Between the two stages of a gearhead, one carrier holds three planets and drives the next sun. It floats without radial bearings. Heights in mm from the seat of its lower thrust bearing.

- Thrust bearings: 60 x 85 below the seat; 30 x 47, 4 high with washers, from 59 to 63. Thrust 3.3 kN either way.
- Planets: tip diameter 33.1, 20 wide from 8.5, centres at radius 30.36, with 29 mm washers 1 thick at both ends.
- Pins: 33.1 long, 16 mm with a 15 mm nose, pushed in from above; 2.3 kN each. They must come out again.
- The driving sun, 31.2 in diameter, enters from below up to 28.5.
- The driven sun has a 23.06 shank, entering from above down to 31.5.
- Around it: ring gear tips at 90.2. From 36.5 up, a 49 bore.
- 206 N m, 1,212 rpm; 800 a year.

Both cheeks and the hub are one piece of 42CrMo4, turned from bar. A bolted second cheek would need room for screws inside the 90.2 mm ring; here the body is 89 mm. Three windows are milled from the side for the planets, and solid bridges remain between them.

Pin seats and sun seat are fine-bored in one clamping, so the planets stand evenly round the driven sun. Each seat is stepped from 16 to 15 mm: the pin's nose passes freely until its last millimetres, then stops on a flat floor. A 5 mm hole under it lets a punch drive the pin out.

The 38 mm bore admits the driving sun. Above it a 19 mm lip stops the driven sun's shank and leaves its end open to a press. A 43.5 mm hub rises through the 49 mm bore to the upper thrust bearing, and a 29.8 mm nose centres that bearing.

The part in build123d (millimetres):

```python
"""Intermediate carrier.

The solid stands on z = 0, its lower rim, 0.7 below the seat of the lower thrust bearing.
The Z_ heights and INPUT.z count from the motor face, 59 below that seat.
"""

import math
from collections import namedtuple
from build123d import *

Corner = namedtuple("Corner", "d z chamfer radius", defaults=(0, 0))  # a corner of a turned outline
Gear = namedtuple("Gear", "module teeth helix thinned")  # helix: + is right-handed; thinned: mm off each tooth
Stage = namedtuple("Stage", "sun planet ring count z width lead_in bore cages window tail nose")  # tail, nose: the pin's lengths in the two cheeks
Bearing = namedtuple("Bearing", "bore outside width count cup", defaults=(0, 0))  # count: its balls or rollers
Z_TAIL = 95.5  # rear end of the output carrier
EDGE = 0.5  # usual edge break
CENTRING = 0.2  # clearance of a washer or thrust cage on what centres it
HELIX = 12
INPUT_BACKLASH = 0.008
WASHER_D, WASHER_T, END_PLAY = 29, 1, 0.2  # thrust washers of the planets
WINDOW_CORNER, BED_DEPTH = 4.2, 0.3  # each washer slides along a shallow bed, which guides it; the upper bed's end stops its washer in line with the pin, the lower bed runs out into the bore, so a short dummy pin must keep that washer in line
BED_W = WASHER_D + CENTRING + 2 * WINDOW_CORNER
INPUT = Stage(Gear(0.9, 32, HELIX, 0), Gear(0.9, 34, -HELIX, INPUT_BACKLASH), Gear(0.9, 100, -HELIX, 0), count=3,
              z=67.5, width=20, lead_in=0.7, bore=24, cages=1, window=BED_W, tail=5.5, nose=5.4)
PIN_D = 16
NOSE_D = 15
KNOCK_OUT_D = 5  # under each input pin
SEAT_STOCK, SEAT_RUN_OUT, SEAT_STEP = 0.2, 0.5, 1  # a pin seat is drilled that much smaller and deeper than it is bored; its step lies that far inside the cheek


def pitch_d(gear):
    return gear.module * gear.teeth / math.cos(math.radians(gear.helix))


def orbit(stage):
    """Distance of the planets from the centreline."""
    return (pitch_d(stage.sun) + pitch_d(stage.planet)) / 2


def window_span(stage):
    """Heights of the washers' beds in the floor and the roof of a carrier's windows."""
    return stage.z - WASHER_T - END_PLAY / 2, stage.z + stage.width + WASHER_T + END_PLAY / 2


def window_height(stage):
    floor, roof = window_span(stage)
    return roof - floor


def window_cuts(stage, reach):
    """Width, height and the distance from the centreline at which it ends: of a window, and of the washers' beds in it."""
    return [(stage.window, window_height(stage) - 2 * BED_DEPTH, reach), (BED_W, window_height(stage), orbit(stage) - (WASHER_D + CENTRING) / 2)]


def pin_length(stage):
    return stage.tail + window_height(stage) + stage.nose


def circle(diameter, count, start=0):
    """Evenly spaced points on a pitch circle."""
    return [tuple(Vector(diameter / 2, 0).rotate(Axis.Z, start + 360 * k / count))[:2] for k in range(count)]


UPPER_THRUST, LOWER_THRUST = Bearing(30, 47, 2), Bearing(60, 85, 3)  # AXK 3047 and 6085, for the output sun's thrust of 3.3 kN either way
WASHER_RECESS = 0.7  # the depth to which a thrust bearing's washer is let in
Z_THRUST = 122  # seat of the upper thrust bearing
SUN_SHANK_D = 23
Z_SUN = 90.5
MIDDLE_D, MIDDLE_HUB_D, MIDDLE_BORE_D, MIDDLE_REACH = 89, 43.5, 38, 9
Z_MIDDLE, Z_MIDDLE_TOP = 59, Z_TAIL - 1  # the lower thrust bearing's seat, and the top of the upper cheek
Z_MIDDLE_HUB = Z_THRUST - UPPER_THRUST.width - 2 * WASHER_T
Z_MIDDLE_FOOT, Z_MIDDLE_ROOF, Z_MIDDLE_NOSE = Z_MIDDLE - WASHER_RECESS, window_span(INPUT)[1] - BED_DEPTH, Z_THRUST - WASHER_T - 0.2
MIDDLE_OUTSIDE = [Corner(MIDDLE_D, Z_MIDDLE_FOOT, EDGE), Corner(MIDDLE_D, Z_MIDDLE_TOP, EDGE), Corner(MIDDLE_HUB_D, Z_MIDDLE_TOP),
                  Corner(MIDDLE_HUB_D, Z_MIDDLE_HUB, 0.3), Corner(UPPER_THRUST.bore - CENTRING, Z_MIDDLE_HUB), Corner(UPPER_THRUST.bore - CENTRING, Z_MIDDLE_NOSE, EDGE)]
MIDDLE_BORE = [Corner(LOWER_THRUST.outside + CENTRING, Z_MIDDLE_FOOT, 0.2), Corner(LOWER_THRUST.outside + CENTRING, Z_MIDDLE), Corner(MIDDLE_BORE_D, Z_MIDDLE, EDGE),
               Corner(MIDDLE_BORE_D, Z_MIDDLE_ROOF), Corner(SUN_SHANK_D - 4, Z_MIDDLE_ROOF), Corner(SUN_SHANK_D - 4, Z_SUN),  # the sun stops on this lip
               Corner(SUN_SHANK_D - SEAT_STOCK, Z_SUN), Corner(SUN_SHANK_D - SEAT_STOCK, Z_SUN + SEAT_RUN_OUT), Corner(SUN_SHANK_D, Z_SUN + SEAT_RUN_OUT),
               Corner(SUN_SHANK_D, Z_MIDDLE_HUB - 1), Corner(SUN_SHANK_D + 1, Z_MIDDLE_HUB + 1), Corner(SUN_SHANK_D + 1, Z_MIDDLE_NOSE)]
Z_INPUT_PIN = window_span(INPUT)[1] + INPUT.tail
HANGING = (Align.CENTER, Align.CENTER, Align.MAX)


def section(outside, bore=None, foot=0):
    """Half the section of a turned piece, with its lower face at z = foot."""
    base = outside[0].z - foot
    corners = outside + (bore or [Corner(0, outside[0].z), Corner(0, outside[-1].z)])[::-1]
    with BuildSketch(Plane.XZ) as sketch:
        with BuildLine():
            Polyline(*[(c.d / 2, c.z - base) for c in corners], close=True)
        make_face()
        for c in corners:
            vertex = sketch.vertices().sort_by_distance((c.d / 2, c.z - base, 0))[0]
            if c.chamfer:
                chamfer(vertex, c.chamfer)
            elif c.radius:
                fillet(vertex, c.radius)
    return sketch.sketch


def seat_depths(stage, entry):
    """Diameter and drilled depth of both parts of a pin seat, where the pin's tail lies entry under the mouth."""
    return (PIN_D, entry + pin_length(stage) - stage.nose + SEAT_STEP), (NOSE_D, entry + pin_length(stage))


def pin_seat(stage, entry):
    """The stepped seat through both cheeks, with its mouth at z = 0; the pin stops on its flat floor."""
    with BuildPart() as seat:
        for d, depth in seat_depths(stage, entry):
            Cylinder((d - SEAT_STOCK) / 2, depth, align=HANGING)
            Cylinder(d / 2, depth - SEAT_RUN_OUT, align=HANGING)
        Cone(0, (PIN_D + EDGE) / 2, (PIN_D + EDGE) / 2, align=HANGING)
    return seat.part


def windows(stage, base, reach):
    """The openings through which the planets go into their carrier, down to reach from the centreline."""
    with BuildPart() as waste:
        for k in range(stage.count):
            for width, height, end in window_cuts(stage, reach):
                with BuildSketch(Plane.YZ.rotated((0, 0, 360 * k / stage.count)).offset(end)):
                    with Locations((0, stage.z + stage.width / 2 - base)):
                        RectangleRounded(width, height, WINDOW_CORNER)
                extrude(amount=pitch_d(stage.ring) / 2)
    return waste.part


def mouths(points, z, down=False):
    """Places of holes in a face that looks up or down."""
    return [Location((x, y, z), (180 * down, 0, 0)) for x, y in points]


base = Z_MIDDLE_FOOT
with BuildPart() as carrier:
    revolve(section(MIDDLE_OUTSIDE, MIDDLE_BORE), Axis.Z)
    add(windows(INPUT, base, MIDDLE_REACH), mode=Mode.SUBTRACT)
    with Locations(*mouths(circle(2 * orbit(INPUT), INPUT.count), Z_MIDDLE_TOP - base)):
        add(pin_seat(INPUT, Z_MIDDLE_TOP - Z_INPUT_PIN), mode=Mode.SUBTRACT)
        Hole(KNOCK_OUT_D / 2, Z_MIDDLE_TOP - base)

result = carrier.part
```
